We need the slide that carries the left pick-up nozzle and its turning motor up and down by 21.8 mm.

Measure from the middle of the guide block's front face, slide raised; "out" is to the left.

- Guide block: four M3 threads, 15 mm across by 10 mm high.
- Motor: NEMA 8, standing upright on its seat 39 mm down, axis 20 mm ahead, shaft downward. Pilot 15 mm, M2 threads on a 16 mm square.
- Drive: a 10 mm roller, 4 mm wide, right in front of the block's face, pushes down from 40 mm up. It wanders from 10.5 mm out to 3.4 mm in.
- Return spring: hooked on a 3 mm peg, 15.5 mm out and 17 mm up; it pulls up with 2.5 N at the top of the stroke.
- Room: a second slide works beyond a line 13.5 mm in. Lowered, the slide dips into a camera frame, open to 13.5 mm out and 32.5 mm ahead.

If the nozzle is blocked, the roller pushes with up to 30 N. 300 a year.

The spring has only 2.5 N at the top to hold up slide, motor and nozzle, so weight counts. In 6061 the slide weighs about 33 g; in steel it would be 96 g. It is milled in one piece, so that no joint lies between the guide's face and the motor's seat.

It is an L: a 5 mm plate on the guide block and a 4 mm foot under the motor. A blocked nozzle bends the foot at its root with 30 N x 15 mm / 63 mm³ = 7 N/mm².

The plate's top edge is the roller's track. It reaches from 12 mm in to 19 mm out, beyond the roller's path at both ends, and the plate is thicker than the roller is wide.

The plate is broad only at the top, where an ear holds the spring's peg. Below the ear it ends 11.5 mm out and dips into the camera frame with 2 mm to spare at the side. On the inner side it stays 1.5 mm short of the line to the second slide.

CAD program (CadQuery, mm):

```python
"""Nozzle slide left, raised. The middle of the guide block's front face is at (0, -10, 120); out is -X, ahead is -Y, up is +Z."""

import cadquery as cq

SIDES = (-1, 1)
CLEARANCE = {2: 2.4, 2.5: 2.9, 3: 3.4, 4: 4.5, 5: 5.5}
DOWEL_SEAT = 2.98
NOZZLE_X = 13.5  # of each nozzle from the line between the two slides
NEMA8_HOLES = [(a * 8, b * 8) for a in SIDES for b in SIDES]
NOZZLE_Y = -30
Z_MOTOR_H = 165
ROLLER_D = 10
Z_BLOCK_H = 120
Z_GUIDE_T = 10
Z_BLOCK_HOLES = [(a * 7.5, b * 5) for a in SIDES for b in SIDES]
SLIDE_Y, SLIDE_H0, SLIDE_H1 = -15, 77, 81
SLIDE_SCREWS = [(x, Z_BLOCK_H + h) for x, h in Z_BLOCK_HOLES]
TURN_MOTOR_SCREWS = [(x, NOZZLE_Y + y) for x, y in NEMA8_HOLES]
SPRING_X = 29
SPRING_H0 = 137

top, ear = Z_MOTOR_H - ROLLER_D / 2, SPRING_X - NOZZLE_X

# Upright plate with the spring ear
plate = (
    cq.Workplane("XZ", origin=(0, -Z_GUIDE_T, 0))
    .moveTo(12, SLIDE_H0)
    .lineTo(12, top)
    .lineTo(-ear - 3.5, top)
    .lineTo(-ear - 3.5, SPRING_H0 - 6)
    .lineTo(-11.5 - 6.5, SPRING_H0 - 6)
    .tangentArcPoint((-11.5, SPRING_H0 - 6 - 6.5), relative=False)
    .lineTo(-11.5, SLIDE_H0)
    .close()
    .extrude(-Z_GUIDE_T - SLIDE_Y)
)
plate = (
    plate.cut(
        cq.Workplane("XZ", origin=(0, -Z_GUIDE_T, 0))
        .pushPoints(SLIDE_SCREWS)
        .circle(CLEARANCE[3] / 2)
        .pushPoints([(-ear, SPRING_H0)])
        .circle(DOWEL_SEAT / 2)
        .extrude(-Z_GUIDE_T - SLIDE_Y)
    )
)

# Motor shelf
shelf = (
    cq.Workplane("XY", origin=(0, 0, SLIDE_H0))
    .moveTo(-11.5, NOZZLE_Y - 11)
    .rect(11.5 + 12, SLIDE_Y - NOZZLE_Y + 11, centered=False)
    .pushPoints([(0, NOZZLE_Y)])
    .circle(15.1 / 2)  # NEMA 8 pilot
    .pushPoints(TURN_MOTOR_SCREWS)
    .circle(CLEARANCE[2] / 2)
    .extrude(SLIDE_H1 - SLIDE_H0)
)

result = plate.union(shelf)
```
